Please design the hinge between a grill basket and its lid. It has to join two parallel 4 mm wires, one on the rim and one on the lid, that lie on top of each other when the lid is shut. The lid must go over to 190°.

Take y = 0 at the middle of these wires; they are straight to y = ±60. Each has ten 1.4 mm mesh wires welded to it, every 12.5 mm from y = -56.25 to 56.25, so only the openings between them are free.

Both halves arrive welded and coated, and heat or scraping would spoil the coat. The lid may float up to 5 mm each way from its shut place, lengthwise of the basket (square to these wires), when unlocked, no more, or it fouls its lock. When locked, the lid's wire is pulled upward with up to 12 N. The hinge must not work its way out in use. 50,000 a year.

A coil of 0.8 mm steel wire can be screwed in through the mesh after coating, with no heat and no loose pin.

Its bore is 10 mm. The centres of two 4 mm wires can then lie at most 6 mm apart. With one 4 mm above the other, that leaves √(36 - 16) = 4.5 mm of lengthwise float each way, 9 mm in all, within the 5 mm allowed each way, and room for the lid to turn.

Fifteen turns have a pitch of 6.25 mm, half the mesh spacing, so the coil keeps step with the mesh and puts two turns in an opening. The 12 N pull comes to 0.8 N a turn.

One more turn at each end is pinched to 1 mm pitch once the coil is in. The 0.2 mm gap left there can't pass a 1.4 mm mesh wire, so the coil can't unscrew. It is wound open from end to end, and is about 97 mm long when pinched.

CAD program (CadQuery, mm):

```python
"""Hinge coil, wound along z with its middle at z = 0; in the basket it lies along y, with its middle at y = 0."""

import math

import cadquery as cq

COIL_D = 0.8
LONG_PITCH = 12.5
COIL_R = 5.4
COIL_TURNS, COIL_PITCH, SHUT_PITCH = 17, LONG_PITCH / 2, 1
COIL_SHUT = [(1, SHUT_PITCH), (COIL_TURNS - 2, COIL_PITCH), (1, SHUT_PITCH)]  # the end turns are pinched once it is in
runs = COIL_SHUT

z_start = -sum(turns * pitch for turns, pitch in runs) / 2
z = z_start
edges = []
for turns, pitch in runs:
    helix = cq.Wire.makeHelix(pitch, turns * pitch, COIL_R, center=cq.Vector(0, 0, z))
    edges.extend(helix.Edges())
    z += turns * pitch
line = cq.Wire.assembleEdges(edges)

# the wire's section stands square to the start of the first turn
section = cq.Plane(
    origin=(COIL_R, 0, z_start),
    xDir=(1, 0, 0),
    normal=(0, 2 * math.pi * COIL_R, runs[0][1]),
)
coil = (
    cq.Workplane(section)
    .circle(COIL_D / 2)
    .sweep(cq.Workplane(obj=line), isFrenet=True, transition="transformed")
)

result = coil
```
